This stem carries the moving contact of a vacuum interrupter: 1,600 A, 11 mm of travel, and 3,100 N of contact force from below.

All heights are below the contact plane, with the contacts closed:
- 25 to 33 mm: socket in the contact's base, 24 mm across.
- 42 mm: upper face of a steel cup with a 32 mm hole, brazed on vacuum-tight. Air pushes it upward. Below it the stem is in air, inside a bellows of 41 mm bore.
- 84 to 118 mm: fixed plastic guide, 32.2 mm bore, with a key 5.9 mm wide that reaches 2.2 mm into the stem. The bellows must never be twisted.
- 150 to 170 mm: copper clamp, 32 mm bore, which feeds the current in.
- 170 to 178 mm: end of a flexible link of thin foils, with a 30 mm hole.
- 178 mm: drive rod with an M12 stud that reaches 24 mm in. Its lock nut bears on a 29 mm washer, which mustn't press on the foils.

Contact and cup are joined in a vacuum furnace. 3,000 a year, three per breaker.

The stem has to conduct and to survive vacuum brazing, so it is oxygen-free copper; ordinary copper would give off gas. It is turned from bar, then the keyway is milled and the thread tapped.

The main diameter is 32 mm. Just above the clamp, beside the threaded hole and the keyway, 677 mm² remain for the whole current, or 2.4 A/mm².

At the top a 24 mm spigot centres the contact, and a 38 mm collar between contact and cup gives both a shoulder. Air pressure holds the cup against it.

The keyway is 6 mm wide and 2.5 mm deep. It runs in from the lower end and stops 16 mm short of the cup, so the vacuum-tight braze lies on an unbroken round.

The lowest 8 mm are turned down to 29 mm. This nose passes through the link and ends flush with it, so the washer presses on the stem and not on the foils. The furnace leaves the copper soft, so the M12 thread takes the stud twice its diameter deep.

The model, in FreeCAD:

```python
"""Moving stem, contacts closed. z points up, and the contact plane lies at z = CONTACT_Z, not at 0."""

import FreeCAD as App
import Part
from FreeCAD import Vector

CONTACT_Z = 440
CONTACT_T = 5
CUP_H = 28
STEM_D = 32
STEM_NOSE_D = 29
STEM_BOTTOM = 270
BELLOWS_TOP = 397
SHIELD_T = 1
KEYWAY_W = 6
KEYWAY_DEPTH = 2.5
KEYWAY_END = 378
FOIL_T = 8
STEM_NOSE = STEM_BOTTOM - FOIL_T
STUD_ENGAGED = 24

CUP_BASE, CUP_SPIGOT_D = 8, 24
CUP_REACH = CONTACT_T + CUP_H

cup = CONTACT_Z - CUP_REACH
top = cup + CUP_BASE
shoulder = BELLOWS_TOP + SHIELD_T
lead_in = 0.5

# Half section of the shaft (radius, z), with both ends chamfered
profile = [
    (0, STEM_NOSE),
    (STEM_NOSE_D / 2 - lead_in, STEM_NOSE),
    (STEM_NOSE_D / 2, STEM_NOSE + lead_in),
    (STEM_NOSE_D / 2, STEM_BOTTOM),
    (STEM_D / 2, STEM_BOTTOM),
    (STEM_D / 2, shoulder),
    (38 / 2, shoulder),
    (38 / 2, cup),
    (CUP_SPIGOT_D / 2, cup),
    (CUP_SPIGOT_D / 2, top - lead_in),
    (CUP_SPIGOT_D / 2 - lead_in, top),
    (0, top),
]
section = Part.makePolygon([Vector(r, 0, z) for r, z in profile + profile[:1]])
stem = Part.Face(section).revolve(Vector(0, 0, 0), Vector(0, 0, 1), 360)

stud_hole = Part.makeCylinder(12 / 2, STUD_ENGAGED + 8, Vector(0, 0, STEM_NOSE))

# the guide's key keeps the bellows from twisting
half = KEYWAY_W / 2
low_left = Vector(-half, -STEM_D, STEM_NOSE - half)
low_right = Vector(half, -STEM_D, STEM_NOSE - half)
high_right = Vector(half, -STEM_D, KEYWAY_END)
high_left = Vector(-half, -STEM_D, KEYWAY_END)
keyway_outline = Part.Wire([
    Part.LineSegment(low_left, low_right).toShape(),
    Part.LineSegment(low_right, high_right).toShape(),
    Part.Arc(high_right, Vector(0, -STEM_D, KEYWAY_END + half), high_left).toShape(),
    Part.LineSegment(high_left, low_left).toShape(),
])
keyway = Part.Face(keyway_outline).extrude(Vector(0, STEM_D / 2 + KEYWAY_DEPTH, 0))

result = stem.cut(stud_hole).cut(keyway)
Part.show(result)
```
